- A pool robot's supply lead runs over a flat plastic deck on its way to a sealed plug. This part must stop a 100 N pull on the cable from reaching the plug.
- Lead: round, 6 mm, soft jacket, three cores; it lies directly on the deck.
- Deck, measured from the point midway between the screw holes: two pilot holes for 3.5 mm screws at 10 mm to each side of the lead. A cross rib at the middle, 1.8 mm thick, 1.2 mm high and 5.6 mm long across the lead, already pushes up into the lead.
- The jacket may be dented but not cut.
- Under water, chlorine or salt, 5 to 40 °C.
- 40,000 a year, fitted from above.

Friction under a smooth saddle would depend on how hard the screws are driven. This clamp kinks the lead instead. Two teeth, each 2 mm thick, stand 4.5 mm before and behind the deck's rib and press 1.2 mm into the jacket from above, so the lead has to bend up and down to slip through.

Away from the teeth the channel is 6 mm high and just wider than the lead. The foot seats on the deck, which limits the bite however tight the screws are; that protects the jacket from above. Its sides need room too: if the opening through each tooth were only as wide as it is high, 4.8 mm, square-edged legs would scrape down the 6 mm lead, leave it no room to flatten and could cut the jacket. So the teeth have no legs. They hang from the channel's roof and press from above only, and the channel keeps its width of 6.2 mm under them. That leaves an opening of almost 30 mm² for the lead's 28, so it can flatten. The teeth's edges on the lead are rounded to 0.5 mm.

The piece is injection moulded in glass-filled PP, which stays stiff in water. The foot is 29 x 14 x 3 mm with two 3.8 mm holes, and the saddle rises to 8.5 mm, 2.5 over the channel. Teeth and channel open downward, so the mould needs no slide. The 100 N pull is still to be tested.

CAD program (CadQuery, mm):

```python
"""Cable clamp. Its two teeth and the deck's rib between them sink into the lead's jacket and kink it."""

import cadquery as cq

WALL = 2.5
LEAD_D = 6
CLAMP_PITCH = 20
CLAMP_LONG = 14
CLAMP_TEETH, TOOTH_T, CLAMP_BITE = (-4.5, 4.5), 2, 1.2  # the deck's rib stands between them
TOOTH_R = 0.5  # on the teeth's edges, which must not cut the jacket
SMALL_CLEAR = 3.8

base = (
    cq.Workplane("XY")
    .box(CLAMP_PITCH + 9, CLAMP_LONG, 3, centered=(True, True, False))
    .edges("|Z")
    .fillet(4)
    .faces(">Z")
    .workplane()
    .rarray(CLAMP_PITCH, 1, 2, 1)
    .hole(SMALL_CLEAR)
)

bridge = (
    cq.Workplane("XZ")
    .polyline([(-5.8, 0), (5.8, 0), (5.5, LEAD_D + WALL), (-5.5, LEAD_D + WALL)])
    .close()
    .extrude(CLAMP_LONG, both=True)
    .edges("|Y and >Z")
    .fillet(4)
    .intersect(cq.Workplane("XY").rect(20, CLAMP_LONG).extrude(10, taper=1))
)

# The teeth hang from the channel's roof, without legs beside the lead; their profile is (y, z)
low, tip, root = LEAD_D - CLAMP_BITE, TOOTH_T / 2, TOOTH_T / 2 + 0.05
tooth = (
    cq.Workplane("YZ")
    .polyline([(-tip, low), (tip, low), (root, LEAD_D + 1), (-root, LEAD_D + 1)])
    .close()
    .extrude(5, both=True)
    .edges("|X and <Z")
    .fillet(TOOTH_R)
)

wide = LEAD_D + 0.2
channel = (
    cq.Workplane("XZ")
    .polyline([(-wide / 2 - 0.1, -1), (wide / 2 + 0.1, -1), (wide / 2, LEAD_D), (-wide / 2, LEAD_D)])
    .close()
    .extrude(CLAMP_LONG / 2 + 1, both=True)
    .edges("|Y and >Z")
    .fillet(wide / 2 - 0.3)
)
for y in CLAMP_TEETH:
    channel = channel.cut(tooth.translate((0, y, 0)))

result = base.union(bridge).cut(channel)
```
